Gimbals hook onto short rails under a drone's deck. Two of these pieces, facing each other, hold each rail. Datum: the rail's axis, at the middle of the piece.

- Rail: 12 mm tube, 100 mm long; the two pieces stand on 97 mm centres.
- The deck's underside is 10 mm above the axis, with two 2.9 mm holes 18 mm apart, across the rail.
- The rail must neither rattle nor slide out, yet be replaceable.
- Gimbal hooks pass over the rail between the pieces. Above each rail, 25 mm from the middle of one piece, a screw head stands 1.4 mm down from the deck.
- On the side away from the rail, a neighbour's flange may begin 7 mm from the middle.
- Worst load: 3 kg at 2 g on one pair of rails, hooked close to one end, puts 30 N on one piece.
- 8,000 a year, and light.

Eight small, equal pieces per frame call for a moulding; PA6-GF30 is stiff enough to hold a rail at this size.

The rail sits in a blind ring 5.4 mm wide. A 1 mm cap closes its far side, so two facing hangers leave 100.4 mm for the 100 mm rail and shut it in without a screw of its own.

The bore is 11.94 mm, a light press, but only six lands touch. Flutes between them let the ring give, so small errors in the tube do not split it.

Two pillars, 5.8 mm across, run from the deck to 4 mm below the axis. The screws pull on these and not on the ring, which would otherwise be squeezed out of round. A 2 mm web joins pillars and ring. The 30 N load presses the lands with less than 2 MPa.

CAD program (CadQuery, mm):

```python
"""Rail hanger. A capped ring with z = 0 on the rail's axis, between two pillars that take the whole pull of its screws."""

import math
import cadquery as cq

SCREW_CLEAR = 2.9
DRAFT = 1
SLOPE = math.tan(math.radians(DRAFT))
LEAD_IN = 0.3
RAIL_D = 12
HANGER_H, HANGER_EAR, HANGER_RING = 10, 4, 15  # leaves 4 mm over the rail for a gimbal's hooks, but 2.6 mm under the deck's screw head
HANGER_W, HANGER_WEB, HANGER_PITCH, HANGER_BOSS = 5.4, 2, 18, 5.8
HANGER_CAP = 1  # closes the rail's end, and shuts the rail in between its two hangers
HANGER_SEAT_D, HANGER_FLUTE_D, HANGER_FLUTE_W = RAIL_D - 0.06, RAIL_D + 0.3, 3  # six lands grip the rail, and the ring gives between them
FAR = 200


def pairs(points):
    return [(side * x, y) for x, y in points for side in (1, -1)]


def hanger_core():
    """The rail's blind, fluted seat, open toward +y, with its lead-in."""
    seat, mouth = HANGER_SEAT_D / 2, HANGER_W / 2
    floor = cq.Plane(origin=(0, HANGER_CAP - mouth, 0), xDir=(1, 0, 0), normal=(0, -1, 0))
    bars = cq.Workplane(floor).rect(FAR, HANGER_FLUTE_W).extrude(-HANGER_W)
    for turn in (60, 120):
        bars = bars.union(
            cq.Workplane(floor).transformed(rotate=(0, 0, turn)).rect(FAR, HANGER_FLUTE_W).extrude(-HANGER_W)
        )
    lead_in = (
        cq.Workplane("XY")
        .polyline([
            (0, mouth - 3 * LEAD_IN),
            (seat - 0.1, mouth - 3 * LEAD_IN),
            (seat + LEAD_IN, mouth),
            (seat + LEAD_IN, HANGER_W),
            (0, HANGER_W),
        ])
        .close()
        .revolve(360, (0, 0, 0), (0, 1, 0))
    )
    return (
        cq.Workplane(floor)
        .circle(HANGER_FLUTE_D / 2)
        .extrude(-HANGER_W)
        .intersect(bars)
        .union(cq.Workplane(floor).circle(seat).extrude(-HANGER_W))
        .union(lead_in)
    )


screws = pairs([(HANGER_PITCH / 2, 0)])

hanger = (
    cq.Workplane("XY")
    .rect(HANGER_PITCH, HANGER_W)
    .extrude(HANGER_RING, taper=DRAFT)
    .union(cq.Workplane("XY").rect(HANGER_PITCH, HANGER_W).extrude(-HANGER_RING, taper=DRAFT))
    .intersect(cq.Workplane("XZ", origin=(0, HANGER_W, 0)).circle(HANGER_RING / 2).extrude(2 * HANGER_W))
)

for height in (HANGER_H, -HANGER_EAR):
    web = cq.Workplane("XY").rect(HANGER_PITCH, HANGER_WEB).extrude(height, taper=DRAFT)
    hanger = hanger.union(web)
for height in (HANGER_H, -HANGER_EAR):
    pillars = cq.Workplane("XY").pushPoints(screws).circle(HANGER_BOSS / 2).extrude(height, taper=DRAFT)
    hanger = hanger.union(pillars)

holes = cq.Workplane("XY", origin=(0, 0, -HANGER_H)).pushPoints(screws).circle(SCREW_CLEAR / 2).extrude(2 * HANGER_H)
cone = cq.Solid.makeCone(SCREW_CLEAR / 2, SCREW_CLEAR / 2 + HANGER_H * SLOPE / 2, HANGER_H)
cones = cq.Workplane("XY").pushPoints(screws).eachpoint(lambda loc: cone.moved(loc))

result = hanger.cut(holes).cut(cones).cut(hanger_core())
```
